In the base of a hospital robot, four small supports prop the frame's two cross tubes off a central bay, so that a person leaning on the deck, with up to 150 N on each support, doesn't bend the tubes. Taking the bay's flat top flange as zero height, an M4 screw enters the vertical outer face of the tube at 74 mm, and the tube's top is at 89 mm, under a plastic deck that the support mustn't touch; a second M4 screw enters the flange, 15 mm out from the tube's face at the rear of the robot and 20 mm out at the front. One piece should serve both ends, in dry indoor air, at 800 a year.

One piece has to suit screw distances of 15 and 20 mm, so the foot gets a slot instead of a hole. It is centred 17.5 mm from the upright's face and lets the screw sit 3 mm either way, which covers both ends with 0.5 mm to spare.

The part is an L of 2 mm galvanised sheet, 20 mm wide, laser cut and bent once. It needs no coating after cutting for a dry interior. The foot is 30 mm long. The upright is 85 mm high and stops 4 mm below the top of the tube, clear of the deck. Its 4.5 mm hole is at 74 mm.

The bend rests on the flange 4 mm from the tube's face, so the load has hardly any lever: 150 × 4 = 600 N mm on the 20 × 2 mm sheet is 45 N/mm². At the upper screw, 150 N on 4 × 2 mm is 19 N/mm² of bearing pressure.

The part in CadQuery (millimetres):

```python
"""Stay."""

import cadquery as cq

SHEET = 2
CLEAR = {3: 3.4, 4: 4.5, 5: 5.5, 6: 6.6, 8: 9, 12: 13}  # ISO 273
FRONT_Y = 303
REAR_Y = -308
WALL = 3
DECK_Z = 352
BAY_TOP = 260
TUBE = 30
FRAME_TOP = DECK_Z - WALL
RAIL_Z = FRAME_TOP - TUBE / 2
TOP_RAIL_L = FRONT_Y - REAR_Y + TUBE
STAY_SCREW_Y = 338

height = FRAME_TOP - BAY_TOP - 4
bend = 2 * SHEET  # the usual inside radius is one thickness

stay = (
    cq.Workplane("YZ", origin=(-10, 0, 0))
    .moveTo(-30, 0)
    .lineTo(-bend, 0)
    .tangentArcPoint((0, bend), relative=False)
    .lineTo(0, height)
    .lineTo(-SHEET, height)
    .lineTo(-SHEET, bend)
    .tangentArcPoint((-bend, SHEET), relative=False)
    .lineTo(-30, SHEET)
    .close()
    .extrude(20)
)

screw_hole = (
    cq.Workplane("XZ")
    .center(0, RAIL_Z - BAY_TOP)
    .circle(CLEAR[4] / 2)
    .extrude(SHEET)
)
slot = (
    cq.Workplane("XY")
    .center(0, TOP_RAIL_L / 2 - STAY_SCREW_Y)
    .slot2D(2 * 3 + CLEAR[4], CLEAR[4], 90)
    .extrude(SHEET)
)

result = stay.cut(screw_hole).cut(slot)
```
